Each side of a serving robot's tray rack is a flat frame of 1.5 mm stainless sheet, and this piece stiffens the frame's slender centre bar against chairs and the pull of the lower tray, about 30 N a side. Taking the frame's lower edge as datum (mm), the bar is 40 wide, runs between window openings from 27 to 209 up, and is crossed by a second bar at 121 to 143. A box above it starts 228 up and stands 24.3 out from the frame's outer face; the piece should continue the box's line and not stand further out. The rack is seen by guests and washed daily, and 600 pieces are needed a year.

Sheet 1.5 mm thick bends easily out of its plane, so the centre bar needs depth more than material. A channel with its open side on the frame closes into a box section with the bar. That allows sheet of only 0.8 mm, laser-cut and bent from 304 to match the frame for welding, washing and polishing.

The flanges are 24.3 deep, so the channel's face lies flush with the box above. At 32 wide, it leaves 4 mm of the 40 mm bar at each side for the TIG weld. Its flanges run from 31 to 227 mm above the frame's lower edge, which leaves a 1 mm gap under the box and covers the windows' height but for the lowest 4 mm.

The face runs on below the flanges in a round tongue of 13.9 mm radius, down to 17.1 mm above the frame's lower edge. A narrow, deep channel like this asks for a gooseneck punch at the second bend, so that the first flange clears the tool.

The model, in build123d:

```python
"""Upright. The origin lies in the middle of the outer face at the flanges' lower end, 31 above the frame's lower edge; y points up and z toward the frame.
FRAME_NECK and UPRIGHT_FOOT are heights above the floor, on which the frame's lower edge lies at 741."""

import math
from collections import namedtuple
from build123d import *

RACK_T = 1.5
FRAME_NECK = 968
UPRIGHT_W = 32
UPRIGHT_T = 0.8
UPRIGHT_FOOT = 772
BOX_STANDOFF = 25
BOX_T = 0.8
BOX_DEEP = BOX_STANDOFF - RACK_T + BOX_T


def polar(radius, degrees, x=0, y=0):
    return x + radius * math.cos(math.radians(degrees)), y + radius * math.sin(math.radians(degrees))


Blank = namedtuple("Blank", "flat t base bends taps reams", defaults=((0, 0), (), (), ()))
Bend = namedtuple("Bend", "start end angle radius")


def k_factor(t, radius):
    return 0.38 if radius <= t else 0.43 if radius <= 3 * t else 0.5


def allowance(t, radius, angle=90):
    return math.radians(abs(angle)) * (radius + t * k_factor(t, radius))


def laid_out(face, height, t, radius=None):
    """Where a point of a flange lies in the flat, if the flange's outside stands at face and the point height beyond the outside of the base."""
    radius = radius or t
    return face - 2 * (t + radius) + allowance(t, radius) + height


def flange(heading, face, across, angle, t, origin=(0, 0), radius=None):
    """The bend of a flange that points toward heading, with its outside at face; the inner radius is one thickness unless given."""
    radius = radius or t
    middle = polar(face - t - radius + allowance(t, radius) / 2, heading, *origin)
    return Bend(polar(across[1], heading + 90, *middle), polar(across[0], heading + 90, *middle), angle, radius)


def panels(blank):
    """The flat faces of a blank between its bends, each with the place that the bends give it, and the bends as solids."""
    zones = []
    for b in blank.bends:
        along = (Vector(b.end) - Vector(b.start)).normalized()
        half = Vector(-along.Y, along.X) * (allowance(blank.t, b.radius, b.angle) / 2)
        zones.append((b, along, half, Vector(b.start), Vector(b.end)))
    cuts = [Face(Wire.make_polygon([p - half - along * 0.01, q - half + along * 0.01, q + half + along * 0.01, p + half - along * 0.01])) for _, along, half, p, q in zones]
    faces = list((blank.flat.cut(*cuts) if cuts else blank.flat).faces())
    find = lambda point: next(k for k, f in enumerate(faces) if f.is_inside(point))
    places, knees = {find(Vector(blank.base)): Location()}, []
    while zones:
        b, along, half, p, q = zone = next(z for z in zones if find((z[3] + z[4]) / 2 - z[2] * 1.02) in places)
        zones = [z for z in zones if z is not zone]
        parent = places[find((p + q) / 2 - half * 1.02)]
        axis = Axis(p - half + Vector(0, 0, blank.t + b.radius if b.angle > 0 else -b.radius), along if b.angle > 0 else -along)
        edge = Face(Wire.make_polygon([p - half, q - half, q - half + Vector(0, 0, blank.t), p - half + Vector(0, 0, blank.t)]))
        knees.append(Solid.revolve(edge, abs(b.angle), axis).moved(parent))
        turn = Location(axis.position) * Location((0, 0, 0), axis.direction, abs(b.angle)) * Location(-axis.position)
        places[find((p + q) / 2 + half * 1.02)] = parent * turn * Location(half * -2)
    return [(faces[k], place) for k, place in places.items()], knees


def upright_blank():
    t, length = UPRIGHT_T, FRAME_NECK - UPRIGHT_FOOT
    with BuildSketch() as s:
        Rectangle(2 * laid_out(UPRIGHT_W / 2, BOX_DEEP, t), length, align=(Align.CENTER, Align.MIN))
        Circle(UPRIGHT_W / 2 - 2 * t - 0.5)
    return Blank(s.sketch, t, (0, length / 2), [flange(h, UPRIGHT_W / 2, (-length / 2, length / 2), 90, t, (0, length / 2)) for h in (0, 180)])


blank = upright_blank()

flats, knees = panels(blank)
with BuildPart() as p:
    add([Solid.extrude(face, (0, 0, blank.t)).moved(place) for face, place in flats] + knees)
    for x, y, d in (*blank.taps, *blank.reams):
        with Locations(next(place for face, place in flats if face.is_inside((x, y, 0))) * Pos(x, y, blank.t / 2)):
            Cylinder(d / 2, blank.t + 1, mode=Mode.SUBTRACT)

result = p.part
```
